The robot hangs from two wheeled bogies, and each must swivel 7.3° either way under the load. This pin joins a bogie to the body and carries 260 N on level rail and up to 360 N in a dip under full drive, pulling the body down from the bogie.

Measure upward from the lower face of the lower bush. Two flanged plain bushes, 12 mm nominal with bores of 12.06 mm once pressed in, sit in the body; the upper one's flange ends at 17.3 mm. Their flanges are 20 mm across and can take 5 MPa. The bogie's yoke is a plate 7.5 mm thick, tapped M8 right through, and needs 0.2 mm of running clearance over the upper flange. Nothing may stand above the yoke, as the rail passes close over it.

Below the datum a cap leaves a room 19.8 mm across and 3.9 mm deep. Fitting is from below. The pin runs in grease. 200 a year.

A shoulder pin with a head does everything from below: the head carries the body, the shank guides the swivel, and the thread holds the yoke.

The shank is 11.98 mm across, which leaves 0.08 mm of play in the bushes. It is 17.5 mm long, so when its shoulder is tight against the yoke the 0.2 mm of running clearance is there without any adjustment.

The 19 mm head bears on the lower flange over π/4 × (19² - 12.06²) = 169 mm². At 360 N that is 2.1 MPa, well under the limit. The head is 3.4 mm thick, and a driver slot 1.2 mm deep adds no height.

Above the shoulder a 6.2 mm relief lets the M8 thread run out cleanly; 360 N loads it to only 12 MPa. The thread ends level with the yoke's top. The thread doesn't lock itself: each swivel drags the loaded head round on its flange and can work the thread loose, and a pin that unscrews drops the body. So I fit it with medium-strength threadlocker, of a grade that cures on stainless steel. The threads of pin and yoke are degreased first, and the bushes stay dry until the pin is in: only its shank and head are greased beforehand, so the thread passes up clean. I turn the pin from 303 stainless, which machines well and won't rust.

The part in CadQuery (millimetres):

```python
"""Pivot pin."""

import cadquery as cq

YOKE_UNDER = 78.5
YOKE_TOP = 86
PIVOT_LOW = 62
BUSH_FLANGE = 1
PIVOT_D, PIVOT_HEAD_D, PIVOT_HEAD_T, PIVOT_SLOT = 12, 19, 3.4, 1.2
PIVOT_FOOT = PIVOT_LOW - BUSH_FLANGE - PIVOT_HEAD_T


def make_pivot_pin():
    """Screwed up into the yoke as far as its shoulder, with medium-strength threadlocker on clean threads; only shank and head are greased. The robot hangs on its head, which bears the bogie's 260 N on the lower bush's flange at 1.5 MPa.
    The lower face of the lower bush, from which the brief measures, lies at z = 61."""
    head, r = PIVOT_FOOT + PIVOT_HEAD_T, PIVOT_D / 2 - 0.01
    pin = (
        cq.Workplane("XZ")
        .polyline([
            (0, PIVOT_FOOT),
            (PIVOT_HEAD_D / 2 - 0.3, PIVOT_FOOT),
            (PIVOT_HEAD_D / 2, PIVOT_FOOT + 0.3),
            (PIVOT_HEAD_D / 2, head),
            (r, head),
            (r, YOKE_UNDER - 0.3),
            (r - 0.3, YOKE_UNDER),
            (3.1, YOKE_UNDER),
            (3.1, YOKE_UNDER + 2),
            (4, YOKE_UNDER + 2),
            (4, YOKE_TOP - 0.8),
            (4 - 0.8, YOKE_TOP),
            (0, YOKE_TOP),
        ])
        .close()
        .revolve(360, (0, 0, 0), (0, 1, 0))
    )
    # slot for the driver
    slot = (
        cq.Workplane("XY", origin=(0, 0, PIVOT_FOOT))
        .rect(2 * PIVOT_HEAD_D, 2.5)
        .extrude(PIVOT_SLOT)
    )
    return pin.cut(slot)


result = make_pivot_pin()
```
